- Stops a clock's winding arbor from running back.
- Datum: the axis of the stud it pivots on, (0, 0). Stud journal 3.8 mm in diameter, 1.25 mm between its flange and the plate.
- Ratchet: axis at (8.5, 5.8), 1 mm thick, in the same layer. 18 teeth, root radius 5, tip radius 6, with radial locking faces. It winds anticlockwise; at rest one locking face stands straight below its axis.
- Return spring: a round tip of 1 mm radius pushes toward +y with 0.3 N at x = 6.5. Its contact point is at y = -2 with the ratchet locked.
- Load: 0.66 N·m on the ratchet, trying to turn it back.
- Motion: up to 10° away from the ratchet, about 90 teeth for each full winding.
- Dry, dusty rooms; no regular oiling.
- Make 1,500 a year.

The ratchet pushes back with 660 / 5.5 = 120 N. The nose butts squarely on the tooth, so the click works as a strut between tooth and stud. The push passes about 0.3 mm above the stud's axis, on the ratchet's side, so load pulls the nose deeper into the teeth.

The nose covers nearly the full 1 mm height of the tooth face. Behind it the arm is relieved to clear the next tooth and narrows to 1.85 mm. There, compression and bending add up to about 350 MPa. Hardened spring steel strip carries that and resists wear at the tip, so the part is cut from 1 mm strip and needs no heat treatment afterwards.

The eye is 4.0 mm on the 3.8 mm journal, free enough to run dry, in a boss of 6.4 mm. The back is straight at y = -2, where the spring's tip slides. Thickness matches the ratchet and leaves 0.25 mm of end play on the stud.

The part in CadQuery (millimetres):

```python
"""Click. About its stud; the nose butts on a ratchet tooth."""

import cadquery as cq

ratchet_r = (5, 6)
click_t = 1
click_offset = (-8.5, -5.8)  # of the stud, from the ratchet's axis
click_pivot_d = 4

click_boss_r = 3.2
click_back = -2  # where its spring presses

nose_x, root = -click_offset[0] - 0.02, -click_offset[1] - ratchet_r[0]

arm = (
    cq.Workplane("XY")
    .moveTo(0, click_back)
    .lineTo(nose_x - 0.6, click_back)
    .radiusArc((nose_x, click_back + 0.6), -0.6)
    .lineTo(nose_x, root - 0.02)
    .lineTo(nose_x - 0.2, root - 0.02)
    .lineTo(nose_x - 1.9, root - 0.95)
    .lineTo(0, 1.2)
    .close()
    .extrude(click_t)
)

click = (
    cq.Workplane("XY")
    .circle(click_boss_r)
    .extrude(click_t)
    .union(arm)
    .faces(">Z")
    .workplane(origin=(0, 0, 0))
    .hole(click_pivot_d)
)

result = click
```
